- Top half of the housing of a robot's vacuum gripper. It keeps out dust and knocks and carries no payload. 1,500 a year.
- Datum: arm axis, seam plane z = 0. Arm face at z = 31.
- Lower half: 142 × 99 mm rounded oblong, with an inner lip 1.5 high and 1.1 thick. Four 2.9 mm tapping screws come up at (±43.5, ±27) and reach z = 10.5.
- Inside, up to z = 12: block over x -40 to 49, y -21 to 21 (to 25 where x is below -9); valves from there to x = -51, y -20 to 20; circuit board with its plugs over x -33 to 33, y -32 to -21. The valves' coils reach on to x = -65, but only up to z = 7. Above the block a 60 mm ring up to the arm face.
- M4 set screws go into that ring from outside at z = 22, at -20°, 90° and 200°.
- Through the walls: panel 64 × 15.5 at y = -48.5, with ears to 74 wide and a board of the same width behind them (together y = -44.5 to -40.3), centred on the seam; 15 mm silencer at x = 30, rear, on the seam; 4.5 mm cable at (62.5, 29), in a rubber grommet 9 mm wide that stands from the seam up to z = 6; upright 10.5 mm air elbow at (-25, 37).

The shell has to turn from an oblong into a round neck and let several things through, which suits a PC-ABS moulding with a 2.5 mm wall. It draws straight up off its core. Panel, silencer and cable openings all run out at the seam, so they need no slides.

The three set-screw holes do lie across the draw. They are drilled 4.6 mm in a jig after moulding, which saves three slides in the tool.

The neck's bore is 61 mm at the mouth, 0.5 mm clear of the ring all round, and opens downwards for draft. That leaves about 1.8 mm of wall there. The neck ends at z = 30.7, 0.3 mm short of the arm, so the shell is never clamped.

A rebate takes the lower half's lip with 0.1 mm of play. Four bosses with 2.3 mm pilots, 13 mm deep, take the screws. Slotted posts behind the front wall catch the panel's ears, so the panel needs no screws to the housing.

The model, in build123d:

```python
"""Upper shell."""

import math
from bisect import bisect
from collections import namedtuple
from functools import cache
from itertools import accumulate
from build123d import *

SEAM_Z = 97
DRAFT = 1  # degrees, on moulded faces
EDGE = 0.5  # lead-in chamfers
LENGTH, WIDTH, CORNER_R, SIDE_R, END_R = 142, 99, 22, 500, 160
NECK_R, NECK_TOP, FLOOR_Z, WALL = 32.3, 30.7, -24, 2.5
SEAM_GAP, LIP_H, LIP_T, LIP_PLAY = 0.4, 1.5, 1.1, 0.1
UPPER_ROWS = [(-5, 1, 0.15), (5, 1, -0.15), (10.5, 1, -0.6), (12.5, 0.96, -5.5), (15.1, 0.55, -2.6), (17.7, 0.14, 0.3), (19.5, 0, 0.8), (24, 0, 0.2), (NECK_TOP, 0, 0)]
LOWER_ROWS = [(FLOOR_Z, 0.26, -5.5), (-23.3, 0.41, -5.5), (-19.5, 0.66, -5.5), (-15.2, 0.94, -5.5), (-12.3, 1, -1), (-6, 1, -0.2), (6, 1, 0.2)]
SHELL_SCREWS = [(sx * 43.5, sy * 27) for sx in (1, -1) for sy in (1, -1)]
BOSS_D = 6
BOSS_PILOT = 2.3
BOSS_DEEP = 13
NECK_BORE = 61  # clears the 60 mm ring by 0.5 all round
EXHAUST_X = 30
SILENCER_D = 15
SET_SCREW_Z, SET_SCREW_ANGLES, SET_SCREW_HOLE = 119, (-20, 90, 200), 4.6
CABLE_X = 62.5
CABLE_Y = 29
NOTCH_W = 5.5
GROMMET_H = 6
RIB = 1.4
PANEL_Y, PANEL_W, PANEL_H, PANEL_PLAY = -48.5, 64, 15.5, 0.2
PANEL_DEEP = 7
EAR_W = 74
EAR_T = 3
DISPLAY_BOARD_H, DISPLAY_BOARD_T = 16, 1.2
HUB_H = 10
BLOCK_BACK = 25
GALLERY_X = -25
ELBOW_AXIS = 12
ELBOW_D = 10.5
ELBOW_Y = BLOCK_BACK + ELBOW_AXIS
STANDING = (Align.CENTER, Align.CENTER, Align.MIN)
FRONT = (0, -1, 0)


def radial(angle, radius=1, z=0):
    return (radius * math.cos(math.radians(angle)), radius * math.sin(math.radians(angle)), z)


Bore = namedtuple("Bore", "what kind d depth along at")
NECK_BORES = [Bore("way to a set screw", "drilled", SET_SCREW_HOLE, WALL + 2, radial(a + 180), [radial(a, NECK_R + 0.8, SET_SCREW_Z - SEAM_Z)]) for a in SET_SCREW_ANGLES]


def point_of(d, angle=118):
    return d / 2 / math.tan(math.radians(angle / 2))


def half_section(outside, inside=None):
    with BuildSketch(Plane.XZ) as section:
        Polygon(*outside, *(inside[::-1] if inside else [(0, outside[-1][1]), (0, outside[0][1])]), align=None)
    return section.sketch


def sink(bores):
    """Cuts the holes into the piece that is being built."""
    for bore in bores:
        r = bore.d / 2
        with BuildPart(mode=Mode.PRIVATE) as tool:
            if bore.kind == "sunk":
                Cone(r, 0, r, align=STANDING)
            else:
                with Locations((0, 0, -0.3)):
                    Cylinder(r, bore.depth + 0.3, align=STANDING)
            if bore.kind == "drilled":
                with Locations((0, 0, bore.depth)):
                    Cone(r, 0, point_of(bore.d), align=STANDING)
        with Locations(*[Plane(origin=at, z_dir=bore.along) for at in bore.at]):
            add(tool.part, mode=Mode.SUBTRACT)


def drafted(d, height):
    """The diameter that a drafted pin or boss still has after that height."""
    return d - 2 * height * math.tan(math.radians(DRAFT))


def outline(z, share, offset):
    """A level section of the housing: eight arcs, between the neck's circle and the oblong."""
    side, end = Vector(0, WIDTH / 2 - SIDE_R), Vector(LENGTH / 2 - END_R, 0)
    way, apart = (end - side).normalized(), (end - side).length
    along = ((SIDE_R - CORNER_R) ** 2 - (END_R - CORNER_R) ** 2 + apart**2) / (2 * apart)
    corner = side + way * along + Vector(way.Y, -way.X) * math.sqrt((SIDE_R - CORNER_R) ** 2 - along**2)
    first, last = (corner - end).normalized(), (corner - side).normalized()
    quarter = [(Vector(LENGTH / 2, 0), Vector(1, 0)), *((corner + n * CORNER_R, n) for n in (first, (first + last).normalized(), last)), (Vector(0, WIDTH / 2), Vector(0, 1))]
    quarter = [p * share + n * (NECK_R * (1 - share) + offset) for p, n in quarter]
    half = [(p.X, p.Y, z) for p in quarter[1:]] + [(-p.X, p.Y, z) for p in quarter[3::-1]]
    points = half + [(-x, -y, z) for x, y, z in half] + half[:1]
    return Wire([Edge.make_three_point_arc(*points[k : k + 3]) for k in range(0, 16, 2)])


@cache
def skin(upper, inset=0.0, sections=33):
    """The solid of a shell, or what lies that far under its surface: the corners between its rows are rounded, and evenly spaced sections lofted."""
    rows = [Vector(*row) for row in (UPPER_ROWS if upper else LOWER_ROWS)]
    for _ in range(6):
        rows = [rows[0], *[a + (b - a) * t for a, b in zip(rows, rows[1:]) for t in (0.25, 0.75)][1:-1], rows[-1]]
    steps = [Vector(b.X - a.X, (b.Y - a.Y) * ((LENGTH + WIDTH) / 4 - NECK_R) + b.Z - a.Z) for a, b in zip(rows, rows[1:])]
    run = [0, *accumulate(step.length for step in steps)]
    wires = []
    for k in range(sections):
        far = run[-1] * k / (sections - 1)
        i = min(bisect(run, far), len(steps)) - 1
        z, share, offset = rows[i] + (rows[i + 1] - rows[i]) * ((far - run[i]) / steps[i].length)
        rise, spread, _ = steps[i].normalized()
        open_end = k == sections - 1 or upper and k == 0
        wires.append(outline(z + inset * spread * (not open_end), share, offset - inset * rise))
    return Solid.make_loft(wires)


def seam_band(offset, z0, z1):
    return Solid.extrude(Face(outline(z0, 1, offset)), (0, 0, z1 - z0))


@cache
def panel_opening(side):
    """Half of the opening for the panel, above (1) or below (-1) the seam."""
    with BuildPart() as opening:
        with BuildSketch(Plane.XZ.offset(-PANEL_Y - PANEL_DEEP)):
            w, h = PANEL_W / 2 + PANEL_PLAY, PANEL_H / 2 + PANEL_PLAY
            Polygon(*[(-w - 0.15, -2 * side), (w + 0.15, -2 * side), (w, h * side), (-w, h * side)][::side], align=None)
        extrude(amount=PANEL_DEEP + 3)
    return opening.part


@cache
def panel_posts(side):
    """Two slotted posts on the front wall, which hold the ears of the panel and the ends of its board."""
    front, back = PANEL_Y + PANEL_DEEP - EAR_T - 0.1, PANEL_Y + PANEL_DEEP + DISPLAY_BOARD_T + 0.1
    x0, x1 = PANEL_W / 2 + 1.5, EAR_W / 2 + PANEL_PLAY
    with BuildPart() as posts:
        with BuildSketch(Plane.XY.offset(side * SEAM_GAP / 2)):
            Polygon((x0, front), (x0, PANEL_Y), (x1 + RIB, PANEL_Y), (x1 + RIB, back + RIB), (x0, back + RIB), (x0, back), (x1, back), (x1, front), align=None)
        extrude(amount=20, dir=(0, 0, side))
        draft(posts.faces().filter_by(Axis.Z, reverse=True), Plane((0, 0, side * DISPLAY_BOARD_H / 2), z_dir=(0, 0, -side)), DRAFT / 2)
        mirror(about=Plane.YZ)
    return posts.part


@cache
def cable_notch():
    with BuildPart() as notch:
        with BuildSketch(Plane.XY.offset(-1)):
            with Locations((CABLE_X + 6, CABLE_Y)):
                SlotCenterToCenter(12, NOTCH_W)
        extrude(amount=20, taper=-DRAFT)
    return notch.part


@cache
def inlet_opening():
    with BuildPart() as opening:
        with Locations((GALLERY_X, ELBOW_Y, 7)):  # for the air elbow
            Cone(ELBOW_D / 2 + 0.5, ELBOW_D / 2 + 0.25, 14, align=STANDING)
    return opening.part


@cache
def exhaust_opening(side):
    """Half of the opening for the silencer, above (1) or below (-1) the seam."""
    r = SILENCER_D / 2 + 0.3
    with BuildPart() as opening:
        with BuildSketch(Plane.XZ.offset(-WIDTH / 2 - 1)):
            with BuildLine():
                ThreePointArc((EXHAUST_X - r, 0), (EXHAUST_X, r * side), (EXHAUST_X + r, 0))
                Polyline((EXHAUST_X + r, 0), (EXHAUST_X + r + 0.1, -2 * side), (EXHAUST_X - r - 0.1, -2 * side), (EXHAUST_X - r, 0))
            make_face()
        extrude(amount=3 * WALL, dir=FRONT)
    return opening.part


bores = NECK_BORES

with BuildPart() as inside:
    with Locations(*SHELL_SCREWS):
        Cone(BOSS_D / 2, drafted(BOSS_D, -20) / 2, 20, align=STANDING)
    add(panel_posts(1))
    with BuildSketch(Plane.XY.offset(GROMMET_H)):  # lines the notch, and bears on the grommet
        with Locations((CABLE_X + 6, CABLE_Y)):
            SlotCenterToCenter(12, NOTCH_W + 2 * RIB + 0.3)
    extrude(amount=12, taper=-DRAFT)
    add(skin(True, WALL / 2), mode=Mode.INTERSECT)
with BuildPart() as shell:
    add(skin(True))
    add(skin(True, WALL), mode=Mode.SUBTRACT)
    split(bisect_by=Plane.XY.offset(SEAM_GAP / 2))
    add(inside.part)
    add(seam_band(LIP_T + LIP_PLAY - WALL, -1, LIP_H + 0.2) - seam_band(-WALL - 1.5, -2, 3), mode=Mode.SUBTRACT)  # rebate for the lip; it runs out into the slots of the posts
    add([panel_opening(1), exhaust_opening(1), cable_notch(), inlet_opening()], mode=Mode.SUBTRACT)
    mouth = [(drafted(NECK_BORE, -HUB_H - 3) / 2, NECK_TOP - EDGE - HUB_H - 3), (NECK_BORE / 2, NECK_TOP - EDGE), (NECK_BORE / 2 + 2 * EDGE, NECK_TOP + EDGE)]
    revolve(half_section(mouth).rotate(Axis.Z, 45), mode=Mode.SUBTRACT)
    with Locations(*SHELL_SCREWS):
        Cone(BOSS_PILOT / 2 + 0.05, BOSS_PILOT / 2 - 0.05, BOSS_DEEP, align=STANDING, mode=Mode.SUBTRACT)
    sink(bores)

result = shell.part
```
